- Four of these carry a sheet-steel cover on a truck's frame: 800 a year.
- One piece must suit both places, each measured from the cover's inner face.
- Front: the frame's deck begins 10 mm away and runs on level. The tab only rests on it.
- Back: an 8 mm plate stands on edge, 3 to 11 mm away, with an M4 thread in its top at 7 mm.
- The cover is welded from thin sheet and may be 2 mm out, front to back.
- Load: the cover's weight and a leaning hand, 200 N on one tab.
- The cover comes off for service.

The front place sets the length. At 24 mm the tab reaches 14 mm onto the deck, so it still rests well if the cover sits forward. The back place sets the slot: 8 x 5 mm, centred 7 mm from the welded edge, which lets an M4 screw shift 2 mm each way.

In the front place 200 N acts 10 mm from the weld, or 12 mm if the cover sits 2 mm forward. On a section 20 mm wide and 3 mm thick the longer lever gives 80 MPa, which soft DC01 carries. The same grade as thin cover sheet also welds to it without trouble.

It is a flat laser-cut blank with no bend, and the free corners are rounded 4 mm for the hands that lift the cover off. The front tabs leave their slot unused, which costs less than keeping a second piece.

The part in FreeCAD (millimetres):

```python
"""Cover tab."""

import FreeCAD as App
import Part
from FreeCAD import Vector

TAB = (20, 24, 3)
TAB_SLOT = (8, 5)
TAB_SLOT_AT = 7


def make_cover_tab():
    width, length, thickness = TAB
    tab = Part.makeBox(width, length, thickness, Vector(-width / 2, 0, 0))
    corners = [e for e in tab.Edges
               if abs(e.CenterOfMass.y - length) < 1e-6 and abs(e.CenterOfMass.z - thickness / 2) < 1e-6]
    tab = tab.makeFillet(4, corners)

    slot_length, slot_width = TAB_SLOT
    r = slot_width / 2
    low = TAB_SLOT_AT - slot_length / 2 + r
    high = TAB_SLOT_AT + slot_length / 2 - r
    slot = Part.Wire([
        Part.LineSegment(Vector(r, low, 0), Vector(r, high, 0)).toShape(),
        Part.Arc(Vector(r, high, 0), Vector(0, high + r, 0), Vector(-r, high, 0)).toShape(),
        Part.LineSegment(Vector(-r, high, 0), Vector(-r, low, 0)).toShape(),
        Part.Arc(Vector(-r, low, 0), Vector(0, low - r, 0), Vector(r, low, 0)).toShape(),
    ])
    return tab.cut(Part.Face(slot).extrude(Vector(0, 0, thickness)))


result = make_cover_tab()
Part.show(result)
```
